- One piece in each robot, 100 a year.
- It fills a window in the chest shell of a service robot. A speaker behind it must be heard but not seen. It never has to open.
- Window: 118 mm wide, 72 mm high, corner radius 4 mm, in a 3 mm ABS shell. Datum: the window's middle, on the shell's outer face.
- The shell is curved both ways. At the window's sides its surface lies about 3.5 mm further back than in the middle. The visible face must follow it.
- The shell is still loose when this part is fitted, so its inside can be reached.
- Behind the shell's inner face, 20 mm are free.
- Loads: a push with a hand, and wiping.

The face follows a double curve and only 100 are needed, so I print it in PA12 powder and paint it to match the shell.

It goes in from behind. A 1.5 mm flange reaches 6 mm past the window at the sides and is glued to the shell's inside, with 0.1 mm for the glue. A push from outside is then borne by that glued edge.

The face lies 0.3 mm below the shell's surface, so that its edge doesn't stand proud, and a gap of 1.2 mm runs round it. At top and bottom the flange is cut away over 90 mm. There the gap is 1.3 mm and open to the inside, which gives the speaker 2 × 90 × 1.3 = 234 mm² without a visible grille.

The middle is 2 mm thick. A deeper rim nearly 4 mm wide stiffens it.

The part in CadQuery (millimetres):

```python
"""Chest hatch. The brief's datum, the window's middle on the shell's outer face, lies at (0, -120, 864); -y points out of the chest, z up."""

import math
import cadquery as cq

ROUND = 0.5523      # fullness of a section that is a true circle; 1 is nearly square
FORMED = 3
TORSO_TOP = 1078
HATCH_HALF, HATCH_Z, HATCH_TOP = 59, 828, 900
CHEST = [(744, 0, 0, 116, 115, 0.88), (800, 0, 0, 117.5, 118.5, 0.88), (860, 0, 0, 118, 120, 0.88), (920, 0, 0, 116, 118, 0.86), (985, 0, 0, 106, 108, 0.79),
         (1025, 0, 0, 96, 94, 0.72), (1055, 0, 0, 86, 77, 0.65), (1070, 0, 0, 81, 65, 0.62), (TORSO_TOP, 0, 0, 73, 53, 0.62)]


def section(z, x, y, a, b, full, draft=0):
    lean = math.tan(math.radians(draft)) * b * full
    quarter = [(a, 0), (a - lean, b * full), (a * full, b), (0, b)]
    arcs = [cq.Edge.makeBezier([cq.Vector(x + i * u, y + j * v, z) for u, v in quarter][::i * j]) for i, j in ((1, 1), (-1, 1), (-1, -1), (1, -1))]
    return cq.Wire.assembleEdges(arcs)


def even(rows, count):
    """Rows at even steps, on curves that pass through the given ones and never overshoot them."""
    steps = [math.hypot(b[0] - a[0], max(abs(v - u) for u, v in zip(a[1:5], b[1:5]))) for a, b in zip(rows, rows[1:])]
    rates = [[(v - u) / h for u, v in zip(a, b)] for a, b, h in zip(rows, rows[1:], steps)]
    slopes = [rates[0], *([2 * p * q / (p + q) if p * q > 0 else 0 for p, q in zip(a, b)] for a, b in zip(rates, rates[1:])), rates[-1]]
    run = [sum(steps[:k]) for k in range(len(steps) + 1)]
    for i in range(count):
        s = i * run[-1] / (count - 1)
        k = min(sum(r <= s for r in run), len(steps)) - 1
        t, h = (s - run[k]) / steps[k], steps[k]
        yield [(1 + 2 * t) * (1 - t) ** 2 * a + t * (1 - t) ** 2 * h * p + t * t * (3 - 2 * t) * b + t * t * (t - 1) * h * q for a, b, p, q in zip(rows[k], rows[k + 1], slopes[k], slopes[k + 1])]


def inward(rows, wall):
    """The same rows, a wall further in along the surface's normal."""
    for k, row in enumerate(rows):
        before, after = rows[max(k - 1, 0)], rows[min(k + 1, len(rows) - 1)]
        slope_a, slope_b = ((after[i] - before[i]) / (after[0] - before[0]) for i in (3, 4))
        mean = (slope_a + slope_b) / 2
        rise = wall * mean ** 3 / math.hypot(1, mean) ** 3
        a, b = (row[i] + rise * s - wall * math.hypot(1, s) for i, s in ((3, slope_a), (4, slope_b)))
        yield [row[0] + rise, *row[1:3], a, b, ROUND + (row[5] - ROUND) * (row[3] + row[4]) / (a + b)]


def skin(rows, wall=0, draft=0):
    """A smooth solid along z through rows; with wall, the room inside it."""
    wires = [section(*row, draft=draft) for row in inward(list(even(rows, 2 * len(rows) + 4)), wall)]
    return cq.Workplane(obj=cq.Solid.makeLoft(wires))


def chest_skin(wall=0):
    return skin(CHEST, wall, draft=3)      # sides have draft


def patch(wall, grow):
    window = (
        cq.Workplane("XY")
        .box(2 * (HATCH_HALF + grow), 40, HATCH_TOP - HATCH_Z + 2 * grow)
        .edges("|Y")
        .fillet(3)
        .translate((0, -110, (HATCH_Z + HATCH_TOP) / 2))
    )
    return chest_skin(wall).intersect(window)


hatch = (
    patch(0.3, -1.2)
    .union(patch(FORMED + 0.1, 6))
    .cut(chest_skin(FORMED + 1.6))
    .cut(patch(2.3, -5))
)
for low in (HATCH_Z - 10, HATCH_TOP - 1.3):
    gap = cq.Workplane("XY").box(90, 40, 11.3, centered=(True, True, False)).translate((0, -110, low))
    hatch = hatch.cut(gap)      # the speaker sounds through the gap

result = hatch
```
